This rod carries 804 N of thrust from an air cylinder's piston to a tool plate, sliding 20 mm in a 16 mm bronze bush and a rubber seal whose free lip is 15.44 mm across. Measured from its lower end, which sits in a 16 mm socket and takes an M6 screw 7.5 mm deep, the plate bears on it at 36.5 mm, and the seal's outer edge lies at 31 mm when retracted. An M8 bolt through the plate enters 10.5 mm and is tightened to 15 N m, while no spanner can reach the rod: only a slot in the plate's underside, 11.15 x 17 mm and 2.5 deep, can hold it. The seal is slid on over the upper end; 1,000 a year.

With no spanner access, the rod must lock into the plate. Two flats on its tip, 11 mm across and 2.8 long, fit the slot with 0.15 mm of play and take the bolt's torque.

Their edges would cut the seal as it slides on. The tip is therefore only 15.2 mm across and passes inside the 15.44 mm lip. A 15° cone then opens the lip to full size. The cone starts 1.3 mm above the seal's outer edge when retracted, so the seal always runs on the full diameter.

The M8 thread is 13 mm deep and the M6 thread 9.5, both longer than their screws reach.

C45 is turned and tapped at both ends, and the flats are milled. The shaft is left 0.06 mm under 16, ground centreless and then hard chromed, for a smooth surface that wears the seal little.

The model, in build123d:

```python
"""Piston rod."""

import math
from build123d import *

ROD_D = 16
ROD_PLAY = 0.06  # off the piston rod before its chrome
EDGE = 0.3
DRILL_POINT = 140
POINT_SLOPE = 1 / math.tan(math.radians(DRILL_POINT / 2))
BODY_H = 53
CLIP_EDGE = 3
CLIP_GROOVE_W = 1.6
PLATE_GAP = 1  # to the body, retracted
KEY_SLOT_DEPTH = 2.5
HOLE_EDGE = 0.2
COVER_T = 4.4
PISTON_T = 5
ROD_SOCKET_DEPTH = 1
HUB_H = 3  # longer than magnet and wear ring, so that the screw clamps metal only
HOLDER_T = 2
BUMPER_T = 2
ROD_TOP_THREAD, ROD_TOP_DRILL, ROD_TOP_DRILL_DEPTH = 13, 6.8, 15.5  # M8
ROD_END_THREAD, ROD_END_DRILL, ROD_END_DRILL_DEPTH = 9.5, 5, 12  # M6
TIP_D, TIP_LEAD_ANGLE = 15.2, 15  # the tip passes inside the rod seal's free lip, and a cone then opens it
FLATS_AF, FLATS_L = 11, 2.8  # on the tip only: the plate's key
BOLT_D = 8
CAP_D = 6
PLATE_Z = BODY_H + PLATE_GAP
REAR_COVER_Z = CLIP_EDGE + CLIP_GROOVE_W + COVER_T  # the covers' inner faces
HOLDER_Z = REAR_COVER_Z + BUMPER_T
MAGNET_Z = HOLDER_Z + HOLDER_T
PISTON_Z = MAGNET_Z + HUB_H
ROD_Z = PISTON_Z + PISTON_T - ROD_SOCKET_DEPTH
ROD_L = PLATE_Z + KEY_SLOT_DEPTH - ROD_Z
REAR_FACE = Plane((0, 0, 0), x_dir=(1, 0, 0), z_dir=(0, 0, -1))


def rims(part, d, z):
    """The round edges of diameter d at height z."""
    return part.edges().filter_by(GeomType.CIRCLE).filter_by(lambda e: abs(2 * e.radius - d) < 1e-3 and abs(e.arc_center.Z - z) < 1e-3)


def drilled(d, depth):
    """A blind drilling from the origin toward -z, with the drill's point."""
    with BuildPart() as hole:
        with BuildSketch(Plane.XZ):
            Polygon((0, 0), (0, -depth - d / 2 * POINT_SLOPE), (d / 2, -depth), (d / 2, 0), align=None)
        revolve(axis=Axis.Z)
    return hole.part


def cone_length(large, small, angle):
    """The length of a lead-in between two diameters, at an angle to its axis."""
    return (large - small) / 2 / math.tan(math.radians(angle))


shaft, tip_z = ROD_D - ROD_PLAY, ROD_L - FLATS_L
with BuildPart() as rod:
    with BuildSketch(Plane.XZ):
        Polygon((0, 0), (shaft / 2, 0), (shaft / 2, tip_z - cone_length(shaft, TIP_D, TIP_LEAD_ANGLE)), (TIP_D / 2, tip_z), (TIP_D / 2, ROD_L), (0, ROD_L), align=None)
    revolve(axis=Axis.Z)
    chamfer(rims(rod, shaft, 0) + rims(rod, TIP_D, ROD_L), EDGE)
    with Locations((0, 0, ROD_L)), PolarLocations(FLATS_AF / 2, 2, start_angle=90):
        Box(ROD_D, ROD_D, FLATS_L, align=(Align.MIN, Align.CENTER, Align.MAX), mode=Mode.SUBTRACT)
    with Locations((0, 0, ROD_L)):
        CounterSinkHole(BOLT_D / 2, BOLT_D / 2 + HOLE_EDGE, ROD_TOP_THREAD, 90)
        add(drilled(ROD_TOP_DRILL, ROD_TOP_DRILL_DEPTH), mode=Mode.SUBTRACT)
    with Locations(REAR_FACE):
        CounterSinkHole(CAP_D / 2, CAP_D / 2 + HOLE_EDGE, ROD_END_THREAD, 90)
        add(drilled(ROD_END_DRILL, ROD_END_DRILL_DEPTH), mode=Mode.SUBTRACT)

result = rod.part
```
